The far end of a narrow positioning slide needs closing, and the same part carries the earth connection and the end stops. Datum: y across from the middle, z up from the slide's underside.

- Slide end: 36 wide, 15 high, M2.5 threads 6.5 deep at y ±14.25, z 4. Screws are 8 long with heads 4.5 × 2.5, and may not stand out.
- Earth screw: M4 × 8 with 3.4 mm of washers, at y 0, z 12.7. Its tip may not reach into the slide.
- Two plastic buffers, with 2 mm pins 2.5 long, face the carriage at y ±10, z 18. They take 30 N together.
- The slide's underside bears on the bench, and this part must not.
- Samples pass over it at z 21.
- The earth path must run through screws and slide.
- Quantity: 150 a year.

The earth screw decides the thickness. It reaches 8 − 3.4 = 4.6 mm in, so a 5 mm plate uses that whole length as thread and keeps the tip inside.

The same 5 mm takes the M2.5 heads in counterbores 2.7 mm deep. That leaves 2.3 mm under each head and puts 5.7 mm of screw into the slide's 6.5 mm thread.

I mill it from 6061. Black anodising would insulate it, so the earth seat, the threads and the seats of the screw heads are masked. The plate stands from z 0.3 to 20.5, clear of both bench and samples, and is as wide as the slide. The buffer holes are drilled right through, so an old buffer can be pushed out from behind, and chamfered on the carriage's side. The outer corners are rounded to 1 mm.

The part in build123d (millimetres):

```python
"""End plate."""

from build123d import *

BLOCK_BOTTOM, BLOCK_TOP = 0.3, 20.5  # only the base touches the bench
EDGE = 0.4
LEAD_IN = 0.3
CORNER_R = 1
CLEAR = {1.6: 1.8, 2: 2.2, 2.5: 2.7, 3: 3.4}
BASE_X = 30
BASE_Y = 18
END_HOLES = [(-14.25, 4), (14.25, 4)]
END_BORE = 4.8
BUFFER_HOLES = [(-10, 18), (10, 18)]
BUFFER_PIN = 2
PLATE_END, PLATE_GRIP, INLINE_EARTH_AT = -35, 2.3, (0, 12.7)
CUT = Mode.SUBTRACT


def level(z):
    return Plane.XY.offset(z)


def across(x):
    """The plane of y and z; its normal is +x."""
    return Plane.YZ.offset(x)


def span(u0, u1, v0, v1, radius=0, mode=Mode.ADD):
    """A rectangle by its edges."""
    with Locations(((u0 + u1) / 2, (v0 + v1) / 2)):
        if radius:
            RectangleRounded(abs(u1 - u0), abs(v1 - v0), radius, mode=mode)
        else:
            Rectangle(abs(u1 - u0), abs(v1 - v0), mode=mode)


def holes(plane, spots, d, depth):
    """Holes that run along the plane's normal, or against it if the depth is negative."""
    with BuildSketch(plane) as sketch:
        with Locations(*spots):
            Circle(d / 2)
    extrude(sketch.sketch, depth, dir=plane.z_dir, mode=CUT)


def lead_in(plane, spots, d, size=LEAD_IN):
    """Chamfers the mouths of holes; the size has the sign of their depth."""
    radii = (d / 2 + abs(size), d / 2)
    with Locations(plane.offset(size / 2)):
        with Locations(*spots):
            Cone(*(radii if size > 0 else radii[::-1]), abs(size), mode=CUT)


def at(shapes, axis, value):
    """Those that lie wholly at this coordinate."""
    k = "XYZ".index(axis)
    flat = lambda box: abs(tuple(box.min)[k] - value) < 1e-3 and abs(tuple(box.max)[k] - value) < 1e-3
    return ShapeList(s for s in shapes if flat(s.bounding_box()))


def outer_edges(block, outside):
    """The top and bottom edges of a block whose middles pass this test."""
    return [e for z in (BLOCK_BOTTOM, BLOCK_TOP) for e in at(block.edges(), "Z", z) if outside(e.center())]


def end_screw_holes(way, grip, end):
    """For the two M2.5 screws into the base's end."""
    holes(across(way * BASE_X), END_HOLES, CLEAR[2.5], way * grip)
    holes(across(way * (BASE_X + grip)), END_HOLES, END_BORE, end - way * (BASE_X + grip))


with BuildPart() as plate:
    with BuildSketch(level(BLOCK_BOTTOM)) as plan:
        span(PLATE_END, -BASE_X, -BASE_Y, BASE_Y)
        fillet([v for v in plan.vertices() if v.X < -BASE_X - 1], CORNER_R)
    extrude(amount=BLOCK_TOP - BLOCK_BOTTOM)
    chamfer(outer_edges(plate, lambda p: p.X < -BASE_X - 1), EDGE)
    end_screw_holes(-1, PLATE_GRIP, PLATE_END)
    holes(across(PLATE_END), [INLINE_EARTH_AT], 4, -BASE_X - PLATE_END)
    holes(across(PLATE_END), BUFFER_HOLES, BUFFER_PIN, -BASE_X - PLATE_END)
    lead_in(across(-BASE_X), BUFFER_HOLES, BUFFER_PIN, -LEAD_IN)

result = plate.part
```
